- Two of these, with two worm wheel sectors between them, link the swing and flexion joints of a robot thumb.
- Datum: swing axis at (0, 0), flexion axis at (18.6, 0).
- Pins: 3 mm on both axes, and 2.5 mm at (6.2, 0) and (12.4, 0), which stop the sectors from turning. All are fixed in the cheeks.
- A chain wheel beside each cheek is keyed to it by a 1.5 mm pin at (21.2, 0.8).
- Sectors: 3 mm thick between the cheeks, with rebates 8.9 mm wide.
- The whole stack runs in a slot 6.2 mm wide, where a bush round the swing pin stands 0.05 mm out of each side, which leaves 6.1 mm.
- A round motor housing swings past: stay outside a circle of 8 mm radius round (6.1, -11.6).
- Loads: 5.1 N m between cheeks and flexion sector; 30 N across the thumb's end, in the cheeks' plane, 103.5 mm from the swing axis.
- 600 a year.

The bushes in the slot leave 1.55 mm for each cheek, so they are 1.5 mm sheet, measured before it is cut, as anything over 1.55 mm would bind. Room that tight suits steel better than aluminium, and 304 stainless can be laser-cut in one outline.

That outline is two rounds of 4.3 mm radius and their tangents, which drops into the sectors' rebates. A scallop of 8.2 mm radius takes 0.9 mm off one edge, where the motor housing passes. It lies beside a pin hole, and this is the weakest section, with 26 mm³ for the pair. The 30 N bend it with about 2.9 N m, which gives 110 MPa. That already takes 4.8 N m of flexion torque, of which the chain wheels hand a part back to the cheeks. A thumb blocked at its middle joint, 36 mm beyond the flexion axis, asks more: the chains then carry next to nothing, and 5.1 N m at the flexion axis grow to about 6.8 N m here. The 260 MPa that follow are above the yield stress of annealed 304, about 210 MPa. The sheet must therefore be quarter-hard 304, which yields at about 500 MPa.

The flexion torque loads its pin with 5.1 N m / 6.2 mm = 823 N. Half of that on 2.5 × 1.5 mm of each cheek is 110 MPa.

The axis holes are reamed through both cheeks at once, one lying on the other. The 2.5 mm holes come last, drilled and reamed with the sectors clamped between. All press fits then line up, and the four pieces stay together as a set.

The part in CadQuery (millimetres):

```python
"""Carrier cheek, drawn in the thumb's frame: the brief's swing axis stands at (3, 13.8) and its flexion axis at (-3.3, 31.3)."""

import math
import cadquery as cq

KEY_D = 1.5
KEY_R = 2.7
KEY_ANGLE = 150
MODULE = 0.7
WORM_D = 8
THUMB_WHEEL = (28, 6)
PRESS = 0.02
JOINT_PIN = 3
WHEEL_PIN = 2.5
JOINT_HOLE = JOINT_PIN - PRESS
WHEEL_HOLE = WHEEL_PIN - PRESS
THUMB_EYE = -22.1
SWING_Y = 3
FLEXION_AT = (-3.3, 31.3)
WHEEL_PIN_R = 6.2
CHEEK_X = (1.5, 3)
CHEEK_R = 4.3


def polar(r, angle, centre=(0, 0)):
    return centre[0] + r * math.cos(math.radians(angle)), centre[1] + r * math.sin(math.radians(angle))


def direction(a, b):
    return math.degrees(math.atan2(b[1] - a[1], b[0] - a[0]))


def centres(wheel):
    return (wheel[0] * MODULE + WORM_D) / 2


def key_at(centre, eye):
    return polar(KEY_R, eye + KEY_ANGLE, centre)


SWING_AT = SWING_Y, centres(THUMB_WHEEL)
CARRIER_ANGLE = direction(SWING_AT, FLEXION_AT)
WHEEL_PINS = [polar(WHEEL_PIN_R, CARRIER_ANGLE, SWING_AT), polar(WHEEL_PIN_R, CARRIER_ANGLE - 180, FLEXION_AT)]
CHEEK_T = CHEEK_X[1] - CHEEK_X[0]


def make_carrier_cheek():
    """Two cheeks, sunk in the two worm wheels and pinned to them, make the thumb's carrier."""
    middle = (SWING_AT[0] + FLEXION_AT[0]) / 2, (SWING_AT[1] + FLEXION_AT[1]) / 2
    length = math.dist(SWING_AT, FLEXION_AT) + 2 * CHEEK_R
    # A scallop in its back clears the barrel of the flexion worm.
    scallop = cq.Workplane("XY").center(11.8, 23.5).circle(8.2).extrude(CHEEK_T)
    return (
        cq.Workplane("XY")
        .center(*middle)
        .slot2D(length, 2 * CHEEK_R, CARRIER_ANGLE)
        .extrude(CHEEK_T)
        .cut(scallop)
        .faces(">Z")
        .workplane(origin=(0, 0, 0))
        .tag("top")
        # For the two axes' pins and the sprocket's key.
        .pushPoints([SWING_AT, FLEXION_AT])
        .hole(JOINT_HOLE)
        .workplaneFromTagged("top")
        .pushPoints([key_at(FLEXION_AT, THUMB_EYE)])
        .hole(KEY_D)
        .workplaneFromTagged("top")
        .pushPoints(WHEEL_PINS)
        .hole(WHEEL_HOLE)
    )


result = make_carrier_cheek()
```
